Two of these connect the coil terminals of a contactor to its circuit board, one at the top and one at the bottom. They carry about 25 mA at 230 V. That makes 600,000 a year, preferably all to one drawing.

Measure from the unit's centre, in the plane of the part. The terminal is on the centreline at 37 mm. Its clamp is 5.4 mm long and 4.4 mm wide inside. An M3 screw at 0.9 N m presses on the front of your part, about 1,500 N, with the wire behind it.

The board is 1 mm thick. Its near face is 14.1 mm to the right, and it has a 1.4 mm hole at 25 mm for soldering.

In between stand a rivet post, 5.2 mm across, on the centreline at 25 mm, and driver tubes, 6.6 mm across, 5 mm to each side at 31.5 mm. The clamp sits in a housing pocket that stops it turning. Slots in the pocket's end walls hold your part: one 1.7 mm wide from 32.4 to 34 mm, the other 4.1 mm wide from 40 to 40.8 mm. A housing fork can hold the part 10 mm to the right. Screw torque must not reach the solder.

The clamp and the board's hole lie in one plane, so a flat blank is enough. Turned over, it serves the other end of the unit.

The current is tiny; handling and the clamp set the sizes. Brass strip 0.8 mm thick is stiff enough to handle and is tin plated for soldering. The tongue is 4 mm wide, to pass inside the 4.4 mm clamp.

From the tongue a leg 1.6 mm wide runs between the two driver tubes, then slants between the rivet post and the right-hand tube. It keeps more than 0.3 mm from both. It then runs straight to the right, where the housing fork steadies it before the solder.

The fork can't take the screw's torque: in its own plane the leg has a section modulus of 0.8 × 1.6² / 6 = 0.34 mm³, and at 300 MPa it yields at about 0.1 N m, against 0.9 N m at the screw. The pocket takes it instead. Its walls stop the clamp, and its slots hold the leg beside the tongue and the tongue's far end, which reaches 40.6 mm for this.

At the board the leg steps down to a tail 1 mm wide. The shoulders stop against the near face, and the tail passes the 1.4 mm hole and stands 0.8 mm proud for the solder.

CAD program (build123d, mm):

```python
"""Coil link."""

from build123d import *

COIL_Y = 37
TONGUE_W = 4
COIL_CAGE = (3, 0.5, 5.4, 3.8, 0.8)
LINK_T = COIL_CAGE[4]
LINK_Y = 25
LINK_W = 1.6
PIN_TO = 15.9
BOARD_X = 15.1
BOARD_T = 1
LINK_OUTLINE = [(-TONGUE_W / 2, COIL_Y + 3.6), (-TONGUE_W / 2, COIL_Y - 2.7), (-LINK_W / 2, COIL_Y - 2.7), (-LINK_W / 2, 29.4), (5.8, LINK_Y - LINK_W / 2),
                (BOARD_X - BOARD_T, LINK_Y - LINK_W / 2), (BOARD_X - BOARD_T, LINK_Y - 0.5), (PIN_TO, LINK_Y - 0.5), (PIN_TO, LINK_Y + 0.5), (BOARD_X - BOARD_T, LINK_Y + 0.5),
                (BOARD_X - BOARD_T, LINK_Y + LINK_W / 2), (6.3, LINK_Y + LINK_W / 2), (LINK_W / 2, 30.1), (LINK_W / 2, COIL_Y - 2.7), (TONGUE_W / 2, COIL_Y - 2.7), (TONGUE_W / 2, COIL_Y + 3.6)]

with BuildPart() as link:
    with BuildSketch():
        Polygon(*LINK_OUTLINE, align=None)
    extrude(amount=LINK_T / 2, both=True)

result = link.part
```
